Upper band of a pool robot's body, with the grip by which it is lifted. Datum: x rearward from the front axle, y from the centreline, z up from the track's underside, in mm.

- Lift: 150 N upward at (5, 0, 286), robot full of water.
- It stands on four posts of the tub: (141, ±159.5) with tops at z 140.5, and (321, ±101) at z 179.5. Screws of 4.2 mm come up through them and reach 11 mm higher.
- The top cover's two screws, 3.5 mm, come down at (134, ±124), seat z 231.
- The lid turns on 5 mm pins at x 326, z 208. Its arms are 4.4 thick at y ±64, and posts on the tub close the pins' seats from below. With the lid 100 degrees open, the arms stop against the band's rear rim at x 317.5.
- Each side needs an opening for a water grille, with x, z corners (77, 242), (140, 217), (136, 190), (113, 153), (57, 201).
- The body is under suction, so gaps to nose and cover must be small.
- Sun, chlorinated water; 100,000 a year.

The grip lies 136 mm ahead of the front posts, so the lift levers on them. Moments about the rear pair give 150 x 316/180 = 263 N, or 132 N a screw. Over 11 mm of 4.2 mm thread that is about 1 MPa, so plain bosses with 3.3 mm pilot holes will do.

I mould the whole band in ASA, which stands the sun, with 3 mm walls. The grip is part of the same shell: an angle of front wall and top, open below and behind, so it has no thick section to sink, with its outer upper edge rounded to 5 mm for the hand. But the fingers lift on its two free edges, below and behind. The top slopes 32 degrees, so its rear edge, if left sharp, would come to 58 degrees underneath. With 150 N on it that would hurt the hand, so the corners of both edges are rounded to 1.2 mm. The top is the thinner wall, 2.7 mm square to its slope, and two radii take 2.4 of that. The rounding spans the middle 180 mm, about the breadth of two hands; beyond it the edges stay sharp.

The lid's pins sit in forks that open downward, with slots 5.3 mm wide. The frame comes down over the pins and the tub's posts close the forks, so no separate bearing caps are needed.

Inside each arm of the grip a curtain wall runs down to the cover's edge and another across to the nose, with a gap of 0.35 mm there, to keep the suction in. Two slides in the mould form the grille openings.

CAD program (CadQuery, mm):

```python
"""Frame. The dark band round the body, which rises to the handle."""

import math
import cadquery as cq

DRAFT = 0.7
FAR = 400  # reach of trimming bodies
PILOT = 3.3
SMALL_PILOT = 2.8
BOSS = 8.4
FRAME_CREASE = [(-62, 0, 165), (-57, 60, 165), (-36, 115, 165), (1, 143, 164), (45, 157, 160), (96, 167, 153), (142, 170, 149),
                (204, 166, 160), (259, 158, 168), (308, 141, 176), (340, 104, 180), (351, 53, 179), (354, 0, 179)]
FRAME_RINGS = [
    FRAME_CREASE,
    [(-53, 0, 192), (-49, 55, 192), (-30, 108, 192), (5, 136, 192), (47, 149, 189), (98, 156, 184), (144, 157, 181),
     (204, 150, 188), (257, 138, 194), (303, 120, 199), (330, 89, 201), (339, 46, 201), (341, 0, 201)],
    [(-36, 0, 232), (-33, 49, 232), (-20, 101, 232), (8, 132, 232), (52, 142, 231), (100, 146, 228), (145, 146, 226),
     (203, 138, 229), (255, 126, 231), (298, 109, 233), (324, 82, 234), (333, 42, 234), (335, 0, 234)],
    [(-16, 0, 268), (-14, 43, 268), (-7, 92, 268), (16, 124, 268), (58, 133, 267), (102, 136, 265), (145, 135, 264),
     (202, 128, 265), (253, 117, 266), (295, 101, 267), (319, 76, 267), (328, 39, 267), (330, 0, 267)],
    [(11, 0, 302), (12, 35, 302), (18, 71, 302), (36, 101, 302), (68, 118, 302), (105, 123, 302), (145, 123, 302),
     (200, 117, 302), (250, 107, 302), (290, 92, 302), (313, 70, 302), (322, 36, 302), (324, 0, 302)]]
FRAME_WALL, FRAME_EDGE = 3, 5
GRIP, GRIP_EDGE = (-30, 60, -90, 90, 240, 310), 1.2  # the box round the handle's middle, and the radius on its free edges
FRAME_TOP = [(-40, 250), (-14, 282), (6, 300, 28), (59, 267), (130, 223.4, 50), (370, 234.9)]  # seen from the side
FRAME_SEAM = [(-50, 275), (-22, 277.5), (0, 257, 60), (19, 235, 200), (89, 143, 14), (90, 131)]  # under the handle, in one slope across the grip, and down along the nose
FRAME_HEM = [(136, 122.5, 50), (305, 164, 150), (370, 168)]
FRAME_OPENING = [(25, 0, 300), (30, 70, 80), (54, 123, 40), (112, 140, 150), (215, 129, 300), (290, 105, 50), (316, 76, 40), (319, 0, 500)]
WELL_EDGE = [(-30, 121.8), *(c[:2] for c in FRAME_OPENING[2:3]), FRAME_OPENING[3], FRAME_OPENING[4][:2]]  # between frame and top cover
BULKHEAD_X, SHUT = 38.5, 0.35  # SHUT: gap between shells that keep the pump's suction in
FRAME_SCREWS = [(141, 159.5, 140.5, 126.5), (321, 101, 179.5, 166)]  # x, y, top of the post, seat of the head
NOSE_RINGS = [
    [(-55, 0, 85), (-52, 45, 85), (-44, 90, 85), (-30, 128, 85), (-7, 153, 85), (30, 168, 85), (70, 172, 85), (120, 170, 85), (160, 100, 85), (170, 0, 85)],
    [(-53, 0, 113), (-50, 45, 113), (-42, 91, 113), (-30, 128, 113), (-6, 152, 113), (30, 166, 113), (70, 170, 113), (120, 168, 113), (160, 99, 113), (169, 0, 113)],
    [(-45, 0, 143), (-42, 45, 143), (-36, 90, 143), (-26, 127, 143), (-2, 151, 143), (32, 162, 143), (70, 166, 143), (120, 164, 143), (159, 97, 143), (168, 0, 143)],
    [(-34, 0, 172), (-32, 44, 172), (-27, 87, 172), (-18, 122, 172), (3, 146, 172), (36, 155, 172), (71, 158, 172), (120, 156, 172), (158, 93, 172), (167, 0, 172)],
    [(-22, 0, 198), (-20, 42, 198), (-16, 82, 198), (-8, 115, 198), (12, 137, 198), (41, 144, 198), (73, 149, 198), (120, 147, 198), (157, 88, 198), (166, 0, 198)]]
NOSE_Z = 214  # the top cover stands on it
NOSE_SHOULDER = [(-5, 0), (-3, 37), (3, 72), (15, 100), (33, 118), (52, 132), (78, 141), (120, 140), (152, 84), (160, 0)]
LID_PIVOT = (326, 208)
HINGE_Y = 64
HINGE_THICK = 4.4
HINGE_PIN = 5
HINGE_STOP = 317.5
COVER_SCREW = (134, 124, 231)  # x, y, seat; under the lid
GRILLE = [(77, 242, 13), (140, 217, 14), (136, 190, 40), (113, 153, 15), (57, 201, 15)]


def outline(corners, z):
    """A closed wire at height z. A corner is (x, y), or (x, y, radius) if it is rounded."""
    spots = [cq.Vector(c[0], c[1], z) for c in corners]
    runs = []
    for k, corner in enumerate(corners):
        before, here, after = spots[k - 1], spots[k], spots[(k + 1) % len(spots)]
        if len(corner) == 2:
            runs.append([here])
        else:
            u, v = (before - here).normalized(), (after - here).normalized()
            half = math.acos(u.dot(v)) / 2
            reach, rise = corner[2] / math.tan(half), corner[2] / math.sin(half) - corner[2]
            runs.append([here + u * reach, here + (u + v).normalized() * rise, here + v * reach])
    edges = []
    for run, following in zip(runs, runs[1:] + runs[:1]):
        if len(run) == 3:
            edges.append(cq.Edge.makeThreePointArc(*run))
        if (run[-1] - following[0]).Length > 1e-5:
            edges.append(cq.Edge.makeLine(run[-1], following[0]))
    return cq.Wire.assembleEdges(edges)


def shrunk(corners, by):
    """An outline, moved inward."""
    spots = [cq.Vector(c[0], c[1], 0) for c in corners]
    area = sum(a.cross(b).z for a, b in zip(spots, spots[1:] + spots[:1]))
    result = []
    for k, corner in enumerate(corners):
        u, v = ((spots[j % len(spots)] - spots[k]).normalized() for j in (k - 1, k + 1))
        step = by if v.cross(u).z * area > 0 else -by  # the other way at a reentrant corner
        p = spots[k] + (u + v).normalized() * (step / math.sin(math.acos(u.dot(v)) / 2))
        result.append((p.x, p.y, *(r - step for r in corner[2:])))
    return result


def prism(corners, z0, z1, draft=DRAFT):
    """The outline, true at z0, drawn to z1 and narrowing on the way."""
    wire = outline(corners, z0)
    if draft:
        end = outline(shrunk(corners, abs(z1 - z0) * math.tan(math.radians(draft))), z1)
        solid = cq.Solid.makeLoft([wire, end], True)
    else:
        solid = cq.Solid.extrudeLinear(cq.Face.makeFromWires(wire), cq.Vector(0, 0, z1 - z0))
    return cq.Workplane(obj=solid)


def across(corners, y0, y1, draft=0):
    """A side outline (x, z), drawn from y0 to y1."""
    return prism(corners, -y0, -y1, draft).rotate((0, 0, 0), (1, 0, 0), 90)


def rect(x0, x1, y0, y1, r=0):
    return [(x, y, r) if r else (x, y) for x, y in ((x0, y0), (x1, y0), (x1, y1), (x0, y1))]


def both(half):
    """An outline that is symmetric about y = 0, from its right half."""
    return [*half, *((c[0], -c[1], *c[2:]) for c in reversed(half) if c[1])]


def pad(x0, x1, y0, y1, z0, z1, r=0, draft=DRAFT):
    return prism(rect(x0, x1, y0, y1, r), z0, z1, draft)


def block(x0, x1, y0, y1, z0, z1):
    return cq.Workplane(origin=(x0, y0, z0)).box(x1 - x0, y1 - y0, z1 - z0, centered=False)


def peg(x, y, z0, z1, d, draft=DRAFT):
    """A round peg, of diameter d at z0, narrowing to z1 (widening with a negative draft)."""
    height = abs(z1 - z0)
    end = d / 2 - height * math.tan(math.radians(draft))
    return cq.Workplane(obj=cq.Solid.makeCone(d / 2, end, height, cq.Vector(x, y, z0), cq.Vector(0, 0, z1 - z0)))


def pair(solid):
    """The solid on the right side, and its mirror image on the left."""
    return solid.mirror("XZ", union=True)


def ring(half):
    points = [cq.Vector(*p) for p in both(half)]
    start = len(half) - 1
    spline = cq.Edge.makeSpline(points[start:] + points[:start], periodic=True, parameters=list(range(len(points) + 1)))
    return cq.Wire.assembleEdges([spline])


def lofted(*bands):
    """A solid through rings, smooth within each band and creased between bands."""
    wires = [[ring(r) for r in band] for band in bands]
    faces = [cq.Face.makeFromWires(wires[0][0])]
    for band in wires:
        loft = cq.Solid.makeLoft(band, len(band) == 2)
        faces.extend(f for f in loft.Faces() if len(f.Edges()) > 2)  # the skin, without the band's ends
    faces.append(cq.Face.makeFromWires(wires[-1][-1]))
    return cq.Workplane(obj=cq.Solid.makeSolid(cq.Shell.makeShell(faces)).fix())


def moved_in(rings, depth):
    """The rings, moved inward by depth square to their surface; each point keeps its height."""
    result = []
    for j, half in enumerate(rings):
        points, row = [cq.Vector(*p) for p in both(half)], []
        for k in range(len(half)):
            round_ = points[(k + 1) % len(points)] - points[k - 1]
            up = cq.Vector(*rings[min(j + 1, len(rings) - 1)][k]) - cq.Vector(*rings[max(j - 1, 0)][k])
            normal = round_.cross(up).normalized()
            flat = cq.Vector(normal.x, normal.y, 0)
            p = points[k] + flat * (depth / flat.Length ** 2)
            row.append((p.x, p.y if half[k][1] else 0, p.z))
        result.append(row)
    return result


def at_height(half, z):
    return [(p[0], p[1], z) for p in half]


def raised(line, dz, dx=0):
    return [(c[0] + dx, c[1] + dz, *c[2:]) for c in line]


def over(line):
    """All that lies above a line in the side view."""
    return across([*line, (line[-1][0], FAR), (line[0][0], FAR)], -FAR, FAR)


def under(line):
    return across([*line, (line[-1][0], -50), (line[0][0], -50)], -FAR, FAR)


def screw_boss(x, y, seat, top):
    """A boss that hangs down to its seat, with the pilot hole."""
    return peg(x, y, seat, top, BOSS - 0.6, -0.55).cut(peg(x, y, seat, top, PILOT, 0.55))


def frame_body(inset=0):
    rings = moved_in(FRAME_RINGS, inset) if inset else FRAME_RINGS
    hem = at_height(moved_in([at_height(rings[0], 0), at_height(rings[0], 1)], -1)[0], 110)
    return lofted([hem, rings[0]], rings)


def frame_below():
    return under([(-100, 275), *FRAME_SEAM, *FRAME_HEM])


HINGE_CHEEKS = [sorted(HINGE_Y + s * (HINGE_THICK / 2 + v) for v in (0.2, 3.2)) for s in (1, -1)]


def hinge_forks():
    """Under the frame's rim; they come down over an arm's two pins."""
    (x, z), r = LID_PIVOT, HINGE_PIN / 2 + 0.15
    slot = (
        cq.Workplane("XZ")
        .moveTo(x - r - 0.4, z - 3)
        .lineTo(x + r + 0.1, z - 3)
        .lineTo(x + r, z)
        .threePointArc((x, z + r), (x - r, z))
        .close()
        .extrude(-FAR)
    )
    return [pad(HINGE_STOP + 0.3, x + 14, *ys, 232, z - r, draft=0.55).cut(slot) for ys in HINGE_CHEEKS]


def grille_hole():
    return across(shrunk(GRILLE, -0.35), 170, 134, 0.6).cut(prism(both(raised(WELL_EDGE, 3.2)), 200, 260, 0))


def nose_body():
    shoulder = [NOSE_RINGS[-1], at_height(NOSE_SHOULDER, NOSE_Z)]
    return lofted(NOSE_RINGS[:2], NOSE_RINGS[1:], shoulder)  # creased at the chin and at the shoulder


def frame_curtain():
    """Inside each arm of the handle: a wall down to the top cover's edge and one across to the nose, which shut the body there"""
    edge = [(BULKHEAD_X, WELL_EDGE[1][1] - 0.2), *WELL_EDGE[1:]]
    wall = prism([*raised(edge, -0.15), *reversed(raised(edge, 2.85))], 285, 210, 0.55)
    wall = wall.intersect(over([(BULKHEAD_X - 1, NOSE_Z + SHUT), (45, NOSE_Z + SHUT), (60, 227), (75, 231), (116, 231)]))
    bulkhead = pad(BULKHEAD_X - 0.2, BULKHEAD_X + 2.9, edge[0][1] + 1, 160, 285, 195, draft=0.55)
    return wall, bulkhead.cut(nose_body().translate((0, SHUT, SHUT)))


def top_edges(body):
    """The edges between the skin and the top."""
    return body.faces("%BSPLINE").faces(">Z").edges().filter(lambda e: e.BoundingBox().zmin > 215)


def frame_shell():
    """Before its lower edge and the grilles' openings are cut."""
    x, y, seat = COVER_SCREW
    room = frame_body(FRAME_WALL).cut(over([(-100, 246.5), *raised(FRAME_TOP, -3.2)]))
    room = top_edges(room).fillet(FRAME_EDGE - FRAME_WALL)
    for sx, sy, foot, _ in FRAME_SCREWS:
        room = room.cut(pair(screw_boss(sx, sy, foot, 215)))
    for solid in (*frame_curtain(), *hinge_forks()):
        room = room.cut(pair(solid))

    frame = frame_body().cut(over([(-100, 250), *FRAME_TOP]))
    return (
        top_edges(frame).fillet(FRAME_EDGE)
        .cut(prism(both(FRAME_OPENING), 215, FAR, 0))
        .cut(room)
        .cut(pair(block(310, HINGE_STOP, HINGE_CHEEKS[1][1], HINGE_CHEEKS[0][0], 225, 240)))
        .union(pair(pad(x - 6, x + 6, y - 4.5, 145, seat - 10, seat - 7, 3)))
        .union(pair(peg(x, y, seat - 12, seat, 7.6)))
        .cut(pair(peg(x, y, seat, seat - 12, SMALL_PILOT, 0.55)))
    )


def round_grip(frame):
    """The frame, with its grip's free edges rounded for the fingers: the front wall's below, and the top's behind."""
    grip = frame.intersect(block(*GRIP))
    behind = grip.faces().filter(lambda f: f.normalAt().x > 0.8 and abs(f.normalAt().z) < 0.01)
    free = [*grip.faces("<Z").vals(), *behind.vals()]
    edges = [edge for f in free for edge in f.Edges() if edge.BoundingBox().ylen > 1]
    grip = grip.newObject(edges).fillet(GRIP_EDGE)
    rest = frame.cut(block(*GRIP))
    return rest.solids().union(grip.solids(), glue=True)  # they only touch, at the box's two ends


sharp = frame_shell().cut(frame_below()).cut(pair(grille_hole()))

result = round_grip(sharp)
```
